This cap forms the fixed end of a vacuum interrupter's envelope, joining a ceramic ring to the fixed stem and enclosing the contacts. Heights count from the ring's end face, which is 31 mm outside and 23 mm inside: a shield's rim, 26.8 mm across and 0.5 mm thick, lies on that face and needs centring; the stem has a 22 mm collar whose underside is 15 mm up, with a 14 mm spigot 1 mm long below it; and the 18 mm moving contact, which is at the opposite potential and opens to a 2 mm gap, works on the axis. Both joints must stay vacuum-tight after cooling from a brazing furnace and under outside air pressure of 0.1 MPa; three go into each contactor, 15,000 a year.

Two joints decide this part: one to copper, one to ceramic.

**Material and process.** Oxygen-free copper gives off little gas and brazes well. Drawn from 1 mm sheet, the cap is a seamless cup, 29 mm across and 15 mm high, with its hole pierced afterwards.

**Wall.** Copper shrinks more than ceramic on cooling. A soft 1 mm rim standing on edge can yield, where a thick one would strain the ceramic. It is strong enough: air presses on the end with 660 mm² x 0.101 MPa = 67 N, and the wall's 88 mm² sees 0.8 MPa.

**Bore.** 27 mm centres the shield's rim with 0.1 mm all round. It also stays 4.5 mm from the moving contact, more than twice the open gap.

**End.** The inner corner radius of 2.5 mm lets the sheet draw without tearing, and leaves a 22 mm flat outside, just enough for the stem's collar. The 14.1 mm hole centres the spigot.

CAD program (OpenSCAD, mm):

```openscad
// Cap, drawn upside down: z = 0 is the outside of its end, where the stem's collar sits,
// and the rim that stands on the ceramic ring is at z = 15.

$fn = 96;

SPIGOT_D = 14;
CAP_D = 29;
CAP_T = 1;
CAP_R = 2.5;
CAP_Z = 42.5;
RING_Z = [13.5, 27.5];

// Points of an arc about c, from angle a to angle b.
function arc(c, r, a, b, n = 24) =
    [for (i = [0:n]) c + r * [cos(a + (b - a) * i / n), sin(a + (b - a) * i / n)]];

module cap() {
    length = CAP_Z - RING_Z[1];
    bore = SPIGOT_D + 0.1;
    corner = [CAP_D / 2 - CAP_T - CAP_R, CAP_T + CAP_R];

    rotate_extrude()
        polygon(concat(
            [[bore / 2, 0]],
            arc(corner, CAP_R + CAP_T, -90, 0),
            [[CAP_D / 2, length], [CAP_D / 2 - CAP_T, length]],
            arc(corner, CAP_R, 0, -90),
            [[bore / 2, CAP_T]]
        ));
}

cap();
```
